- Joins a hollow steel plunger to the falling rod of a cement tester. Datum: the rod's end face, on which this part seats.
- Above: a 5 mm socket, 12 mm deep. The end face is flat from 6 to 9.9 mm diameter. An M3 thumb screw with a 2.4 mm flat tip comes in sideways, 6.5 mm up; it must not jam the fit, and the tool must not drop out the moment it is eased.
- Below: a cup 10 mm outside, 9 mm bore, 49 mm long, soldered on. Its closed tip must lie 55 mm below the datum, and the 10 mm diameter must run for 50 mm.
- The cup weighs 6.3 g; both together 9.5 ± 0.2 g.
- Load 3 N; wet cement. 2,000 a year.

With the cup at 6.3 g, this part may weigh little over 3 g, and that shapes it. It is 303 stainless, turned from bar, so it solders to the cup and needs no plating.

Going down from the seat, a 7.5 mm neck makes up 5 mm of length. A 10 mm flange, 1 mm thick, completes the plunger's 50 mm. An 8.95 mm spigot, 2 mm long, centres the cup for soldering. A 5.9 mm hole drilled 6.5 mm up from below takes out about 1.5 g and leaves a 0.8 mm wall in the neck.

A 1 mm vent is drilled through one side of the neck, 3 mm below the seat. Without it, the cap would shut the cup with no way out for the air inside. Heated for soldering, that air would blow through the molten joint and could leave it leaking, and the cup could then take in up to 3 g of water, where the weight may stray by only 0.2 g. The vent is closed with a drop of solder once the joint has cooled, before the tool is washed.

The shank is 4.95 mm across and 11 mm long, 1 mm short of the socket's floor. Around the thumb screw it has a groove 3.5 mm wide and 4 mm across at the floor. Any burr the screw raises stays below the fit, and the screw must back off almost 0.5 mm, about one turn, before the tool comes out.

The part in OpenSCAD (millimetres):

```openscad
// Plunger cap.

$fn = 96;

TOOL_SCREW_Z = 6.5;
TOOL_L = 55; // from the shoulder to the plunger's tip
SHANK_D = 4.95;
SHANK_L = 11;
GROOVE_D = 4; // takes the screw's marks, and keeps the tool in when the screw is eased
GROOVE_W = 3.5;
PLUNGER_D = 10;
PLUNGER_L = 50;
CAP_T = 1; // the cap is soldered into the plunger's mouth
SPIGOT_D = 8.95;
SPIGOT_L = 2;
CAP_NECK_D = 7.5; // its neck makes up the length
CAP_BORE = 5.9;
CAP_BORE_L = 6.5;
VENT_D = 1; // lets hot air out while the cup is soldered on; then closed with a drop of solder
VENT_Z = -3;
CHAMFER = 0.5;
EDGE = 0.2;
CAP_NECK_L = TOOL_L - PLUNGER_L;
eps = 0.01;

// Length of a 118 degree drill's point.
function drill_point(d) = d / 2 / tan(59);

// A blind hole from z = 0 up, with the drill's point.
module drilled(d, depth) {
    rotate_extrude()
        polygon([[0, -eps], [d / 2, -eps], [d / 2, depth], [0, depth + drill_point(d)]]);
}

// A cylinder from z = 0 up, with its top edge chamfered.
module chamfered(d, h, c) {
    rotate_extrude()
        polygon([[0, 0], [d / 2, 0], [d / 2, h - c], [d / 2 - c, h], [0, h]]);
}

// Hangs under the shoulder at z = 0, which seats on the rod's end.
module tool_body(d, length) {
    difference() {
        union() {
            translate([0, 0, -length])
                chamfered(d, length, EDGE);
            translate([0, 0, -eps])
                chamfered(SHANK_D, SHANK_L + eps, CHAMFER);
        }
        // groove
        rotate_extrude()
            translate([GROOVE_D / 2, TOOL_SCREW_Z - GROOVE_W / 2])
                square([SHANK_D - GROOVE_D / 2, GROOVE_W]);
    }
}

end = -CAP_NECK_L - CAP_T - SPIGOT_L;

module flange() {
    translate([0, 0, -CAP_NECK_L - CAP_T])
        chamfered(PLUNGER_D, CAP_T, EDGE);
}

module spigot() {
    translate([0, 0, -CAP_NECK_L])
        mirror([0, 0, 1])
            chamfered(SPIGOT_D, CAP_T + SPIGOT_L, EDGE);
}

// through one side only
module vent() {
    translate([0, 0, VENT_Z])
        rotate([0, 90, 0])
            cylinder(d = VENT_D, h = CAP_NECK_D);
}

module cap() {
    difference() {
        union() {
            tool_body(CAP_NECK_D, CAP_NECK_L + eps);
            flange();
            spigot();
        }
        translate([0, 0, end])
            drilled(CAP_BORE, CAP_BORE_L);
        vent();
    }
}

cap();
```
